A robot wrist is driven by a toothed belt, 6 mm wide with 3GT teeth at 3 mm pitch, and this is the 19-tooth pulley on the servo's side. Heights count from the servo's front face: the belt runs from 10.6 to 16.6 mm; a square key of 8.4 mm with 1 mm corners drives the pulley and ends at 13.6; the heads of the key's screws reach 8.5. A 4 mm hardened pin, from 13.6 to 23.6, carries the far end in a 4 x 8 x 3 bearing whose inner face is at 20.6. A separate ring, 2 mm thick with an 8.2 mm bore, is glued on to guard the belt's outer edge. Torque is 0.6 N·m continuous and 1.9 N·m at stall. The housing leaves a radius of 10.4 mm. Fifty a year.

At stall the belt pulls with 1.9 / 0.00907 = 209 N, about 1.7 times the 120 N or so that a 3GT belt this narrow is rated to carry in lasting work. The continuous torque pulls with only 0.6 / 0.00907 = 66 N, so a stall must stay brief, and even then the load must spread over true grooves. Printed teeth about 1 mm thick would scatter too much. The pulley is milled from 6061-T6 and anodised.

Only the servo-side flange, 20 mm across, is part of the piece. The other end stays open, so hub, pin hole and grooves are cut in one set-up; the ring then goes on an 8 mm hub. The toothed part is 6.8 mm wide, 0.4 mm more than the belt at each edge.

The key's socket is 4.4 mm deep and leaves 2 mm of metal between its corners and the grooves. Behind it a 3.98 mm hole grips the pin over 7 mm. The hub ends in a 5.2 mm step that touches only the bearing's inner ring.

CAD program (CadQuery, mm):

```python
"""Drive pulley."""

import math
import cadquery as cq

BEARING_BORE = 4
BEARING_RING_D = 5.2
SHOULDER_W = 0.4
LEAD_IN = 0.3
BELT_PITCH = 3
BELT_W = 6
BELT_X = -29.6
BELT_TOOTH = 1.14
PITCH_LINE = 0.38
GAP_R = 0.9
GAP_FLANK = 9
GAP_TIP_R = 0.3
DRIVE_TEETH = 19
BIG_X = -13
BIG_HORN_H = 2
CARRIER_T, CARRIER_KEY, CARRIER_KEY_L = 4.5, (8.4, 8.4, 1), 7.1
PULLEY_FLANGE_D = 20
PULLEY_FLANGE_T = 1
PULLEY_PLAY = 0.4
PULLEY_HUB_D = 8
PULLEY_BORE = BEARING_BORE - 0.02  # reamed, and tight on the pin
SUPPORT_X = -33.6


def polar(r, angle):
    return r * math.cos(math.radians(angle)), r * math.sin(math.radians(angle))


def disc(d, ends):
    start, end = ends
    return cq.Workplane("XY", origin=(0, 0, start)).circle(d / 2).extrude(end - start)


def pulley_r(teeth):
    return teeth * BELT_PITCH / (2 * math.pi) - PITCH_LINE


def toothed(teeth, ends):
    """A 3GT pulley's toothed rim; the first groove lies on +x."""
    start, end = ends
    r = pulley_r(teeth)
    root = r - BELT_TOOTH + GAP_R
    foot = cq.Vector(root, 0) + cq.Vector(*polar(GAP_R, 90 + GAP_FLANK))
    mouth = foot + cq.Vector(*polar(BELT_TOOTH, GAP_FLANK))
    groove = (
        cq.Workplane("XY", origin=(0, 0, start))
        .moveTo(foot.x, -foot.y)
        .threePointArc((root - GAP_R, 0), (foot.x, foot.y))
        .lineTo(mouth.x, mouth.y)
        .lineTo(mouth.x, -mouth.y)
        .close()
        .extrude(end - start)
    )
    grooves = cq.Workplane("XY").polarArray(0, 0, 360, teeth).eachpoint(lambda loc: groove.val().moved(loc))
    return (
        disc(2 * r, ends)
        .cut(grooves)
        .edges("|Z")
        .filter(lambda e: math.hypot(e.Center().x, e.Center().y) > r - 0.01)
        .fillet(GAP_TIP_R)
    )


PULLEY_Z = (BIG_X - BELT_X - BELT_W - PULLEY_PLAY, BIG_X - BELT_X + PULLEY_PLAY)
SUPPORT_Z = BIG_X - SUPPORT_X
CARRIER_TOP = BIG_HORN_H + CARRIER_T

low, high = PULLEY_Z
hub = disc(PULLEY_HUB_D, (high, SUPPORT_Z - SHOULDER_W)).faces(">Z").edges().chamfer(LEAD_IN)

key_w, key_h, key_r = CARRIER_KEY
key = (
    cq.Workplane("XY")
    .rect(key_w, key_h)
    .extrude(CARRIER_TOP + CARRIER_KEY_L)
    .edges("|Z")
    .fillet(key_r)
)

part = (
    disc(PULLEY_FLANGE_D, (low - PULLEY_FLANGE_T, low))
    .union(toothed(DRIVE_TEETH, PULLEY_Z))
    .union(hub)
    .union(disc(BEARING_RING_D, (high, SUPPORT_Z)))
    .cut(key)
    .cut(disc(PULLEY_BORE, (0, SUPPORT_Z + 1)))
)

# lead-ins at the mouths of the key socket and the bore
bottom = low - PULLEY_FLANGE_T
part = part.edges(
    cq.selectors.BoxSelector(
        (-key_w / 2 - 0.1, -key_h / 2 - 0.1, bottom - 0.1),
        (key_w / 2 + 0.1, key_h / 2 + 0.1, bottom + 0.1),
        boundingbox=True,
    )
).chamfer(LEAD_IN)
part = part.faces(">Z").edges(cq.selectors.RadiusNthSelector(0)).chamfer(LEAD_IN)

result = part
```
